A drone's landing leg is raised by a crank, and this piece couples the crank to the leg's lever. Two work side by side on each leg; 240 are needed a year.

Datum: the crank pin's axis. The crank pin is 10 mm in diameter. The lever's pin, hardened, 6 mm, is parallel to it and 46 mm away. Your piece turns on both, and it lives between the faces of crank and lever, which are 6.0 mm apart.

A 14 mm boss crosses beside it about 30 mm from the crank pin; early in the lift its surface comes within 10.3 mm of the line through the pins. On the other side an 8 mm stop rod runs parallel to the pins. With the leg down its axis lies 12.5 mm from the crank pin's, 77 degrees off the line to the lever's pin.

A hard landing pushes each piece endwise with 1,020 N. In flight it only lifts the leg, once up and once down per trip. Grit and light rain get in.

The load is a straight push, so a flat bar with two eyes is enough. It is 5.8 mm thick, which leaves 0.2 mm in the gap.

The outline follows the pins: 8 mm radius round the crank's eye, 5.5 mm round the lever's, joined by tangents. That leaves about 3.0 and 2.5 mm of wall round the holes, and keeps the bar almost 4 mm clear of the boss. The stop rod is the tighter neighbour: with the leg down, 12.5 x cos 10.2° - 8 - 4 leaves 0.3 mm, so the crank's end must not grow. The smaller pin governs: 1,020 / (6 x 5.8) = 29 MPa of bearing pressure. The narrowest part of the shank sees 1,020 / (11 x 5.8) = 16 MPa. Both are low for 6061-T6.

The eyes are 10.05 and 6.05 mm and run straight on the pins. With two slow strokes a flight, bushes would add pieces for little gain; anodising gives the wearing skin instead. The bar is milled, and both eyes are reamed in one set-up, since their distance and parallelism set the leg's position.

CAD program (FreeCAD, mm):

```python
"""Link. The crank's eye lies on the origin, the lever's toward +x."""

import math
import FreeCAD as App
import Part
from FreeCAD import Vector

PIVOT_D = 6
LEVER_TIP = 5.5
LINK_END = 8
LINK_L = 46
LINK_T = 5.8
CRANK_PIN_D = 10
LINK_EYES = (CRANK_PIN_D + 0.05, PIVOT_D + 0.05)


def polar(radius, angle):
    return Vector(radius * math.cos(math.radians(angle)), radius * math.sin(math.radians(angle)), 0)


def lever_outline(hub, tip, reach, z=0):
    """A face of two circles and their tangents."""
    spread = math.degrees(math.acos((hub - tip) / reach))
    end = Vector(reach, 0, 0)
    left, right = [(polar(hub, a), end + polar(tip, a)) for a in (spread, -spread)]
    wire = Part.Wire([
        Part.Arc(left[0], Vector(-hub, 0, 0), right[0]).toShape(),
        Part.LineSegment(*right).toShape(),
        Part.Arc(right[1], Vector(reach + tip, 0, 0), left[1]).toShape(),
        Part.LineSegment(left[1], left[0]).toShape(),
    ])
    wire.translate(Vector(0, 0, z))
    return Part.Face(wire)


outline = lever_outline(LINK_END, LEVER_TIP, LINK_L, -LINK_T / 2)
link = outline.extrude(Vector(0, 0, LINK_T))
for eye, x in zip(LINK_EYES, (0, LINK_L)):
    link = link.cut(Part.makeCylinder(eye / 2, LINK_T + 2, Vector(x, 0, -LINK_T / 2 - 1)))

result = link
Part.show(result)
```
